Beside a dicing saw's blade, two bent tubes of 3 outside diameter spray its faces, and this block feeds and holds them. From the blade's centre (x right, y back, z up) the tubes stand upright at x −38, y ±5.5. Behind is a guard plate with its face at y 10; two 3 mm pins stand 2 out of it at x −56 and −37, z 22, and it has an M4 thread at x −46, z 32. A guard hood begins at x −33. Water at 0.3 MPa arrives from the left through an elbow with an M10 × 1 thread. The operator takes the block off by hand, to the left, at every blade change, and the tubes' far ends, at x 12, must return to their height within 0.2 mm. It lives in silicon slurry; 200 a year.

Slurry and brazed tubes point to 304. The block is milled from bar and passivated, with a body 25.5 wide, 24 deep and 40 high that stops 0.5 short of the hood.

A groove of 3.04 runs right across the back, so the block slides onto the pins from the left, and one M4 thumb screw through the front holds it. The play of 0.04 over 19 between the pins becomes 0.12 up or down at the tubes' far ends. A threaded hole on top takes a knob to pull by.

Water enters a 4 mm way from the left. A 2.5 cross drilling from the back meets this way and both tube sockets, and its mouth is closed by an M3 plug. So two straight drillings and two sockets make the whole manifold. A thin tail, 2.5 thick, reaches 23 to the left at the foot.

The model, in CadQuery:

```python
"""Cooler block. Feeds the two nozzles beside the blade, and comes off by its thumb screw for a blade change. Its groove slides onto two pins, which keep the nozzles level."""

import cadquery as cq

SIDES = (-1, 1)
PORT_D = 4
SMALL_PLUG_D = 3
COOLER_DRILLING_L = 15
GUARD_YS = (-12, 10)
GUARD_TOP = 42
HOOD_XS = (-33, 25)
COOLER_X, COOLER_Y, COOLER_FRONT, COOLER_FOOT, COOLER_TAIL = -38, 5.5, -14, 3, (-82, 5.5)
COOLER_KEY_Z = 22
COOLER_GROOVE = (3.04, 2.5)
NOZZLE_TUBE = (3, 2.1, 11)

COOLER_PORT = (-59, 0, 14)
COOLER_KNOB = (-41, 4, GUARD_TOP + 1)
COOLER_DRILLING = (COOLER_X, GUARD_YS[1], COOLER_PORT[2])
PITCH = {3: 0.5, 4: 0.7, 5: 0.8, 6: 1, 8: 1.25, 12: 1.75, 16: 2}
CLEARANCE = {3: 3.4, 4: 4.5, 5: 5.5, 6: 6.6, 8: 9, 12: 13.5}
THUMB_SCREW = (-46, GUARD_YS[1] - 24, 32)


def drilling(plane, origin, d, depth):
    """A round cutter from origin along the plane's normal."""
    return cq.Workplane(plane, origin=origin).circle(d / 2).extrude(depth)


left, right, top = COOLER_PORT[0], HOOD_XS[0] - 0.5, COOLER_KNOB[2]
section = [(COOLER_TAIL[0], COOLER_FOOT), (right, COOLER_FOOT), (right, top), (left, top), (left, COOLER_TAIL[1]), COOLER_TAIL]
body = (
    cq.Workplane("XZ", origin=(0, GUARD_YS[1], 0))
    .polyline(section).close()
    .extrude(GUARD_YS[1] - COOLER_FRONT)
)
body = body.edges("|Y and >Z").fillet(1.5)
# round inside corner
inside_corner = (left, (COOLER_FRONT + GUARD_YS[1]) / 2, COOLER_TAIL[1])
body = body.edges("|Y").edges(cq.selectors.NearestToPointSelector(inside_corner)).fillet(3)

body = body.cut(drilling("YZ", COOLER_PORT, 10, 9))
body = body.cut(drilling("YZ", COOLER_PORT, PORT_D, right - left - 2))

nozzles = (
    cq.Workplane("XY", origin=(0, 0, COOLER_FOOT))
    .pushPoints([(COOLER_X, s * COOLER_Y) for s in SIDES])
    .circle((NOZZLE_TUBE[0] + 0.1) / 2)
    .extrude(COOLER_PORT[2] + PORT_D / 2 - COOLER_FOOT)
)
body = body.cut(nozzles)

# Cross hole whose mouth is tapped for a plug.
body = body.cut(drilling("XZ", COOLER_DRILLING, SMALL_PLUG_D - PITCH[SMALL_PLUG_D], COOLER_DRILLING_L))
body = body.cut(drilling("XZ", COOLER_DRILLING, SMALL_PLUG_D, SMALL_PLUG_D + 1))

body = body.cut(drilling("XY", COOLER_KNOB, 3, -6))

groove = (
    cq.Workplane("XY", origin=((left + right) / 2, GUARD_YS[1] - COOLER_GROOVE[1] / 2, COOLER_KEY_Z))
    .box(right - left, COOLER_GROOVE[1], COOLER_GROOVE[0])
)
body = body.cut(groove)

body = body.cut(drilling("XZ", THUMB_SCREW, CLEARANCE[4], -24))

result = body
```
